The lowest shelf of our laboratory refrigerator is shallower than the others, because the chamber steps forward behind it. We need its outer frame.

Positions are from the cabinet's front face and the chamber's centre line.
- Shelf uprights face each other 496 mm apart.
- Each side rests on two clips, 45 and 265 mm back. A clip's seat reaches 11 mm out from the upright and ends in a nose 6 mm high, which keeps the shelf in place.
- The step's face is 305 mm back. The shelf's front lip needs the first 19 mm.
- The deck's load comes in through three cross wires, welded between the frame's sides at its quarter points.

Load: 200 N spread over the shelf. Chamber at 2 to 10 °C, damp, wiped with detergent and ethanol. One per refrigerator, 3,000 a year.

The frame has to take welds all round and sit on four narrow clips, so a closed loop of round wire suits it. It is 6 mm mild steel, bent and butt-welded at the middle of the rear side, then coated with the finished shelf.

The centre line measures 484 × 275 mm, so the loop is 490 × 281 mm outside. That leaves 3 mm to each upright and 2 mm to each clip's nose. The shelf lifts off freely, yet the noses keep it centred. With its front edge 19 mm back, the rear is 5 mm clear of the step.

The sides work hardest, spanning 220 mm between clips. If the cross wires bring all the load, 33.3 N at each joint, the moment is 3,200 N mm and the stress 3,200 / 21.2 = 151 MPa, against a yield of 235 MPa. The corners are bent to 9 mm on the centre line.

The model, in build123d:

```python
"""Short frame. The origin is the middle of the front wire, 22 mm behind the cabinet's front face; y points to the rear."""

from build123d import *

SHELF_W = 484
SHELF_SHORT = 275
FRAME_WIRE = 6
FRAME_BEND = 9


def bent_line(points, radius):
    with BuildLine() as path:
        FilletPolyline(points, radius=radius)
    return Wire(path.edges())


def frame_line(depth):
    """The ends are butt-welded at the back; they are drawn 0.2 apart, as bent"""
    x = SHELF_W / 2
    return [(0.1, depth, 0), (x, depth, 0), (x, 0, 0), (-x, 0, 0), (-x, depth, 0), (-0.1, depth, 0)]


points = frame_line(SHELF_SHORT)
radius = FRAME_BEND
d = FRAME_WIRE
wall = 0

with BuildPart() as part:
    with BuildSketch(Plane(points[0], z_dir=Vector(points[1]) - Vector(points[0]))):
        Circle(d / 2)
        if wall:
            Circle(d / 2 - wall, mode=Mode.SUBTRACT)
    sweep(path=bent_line(points, radius))

result = part.part
```
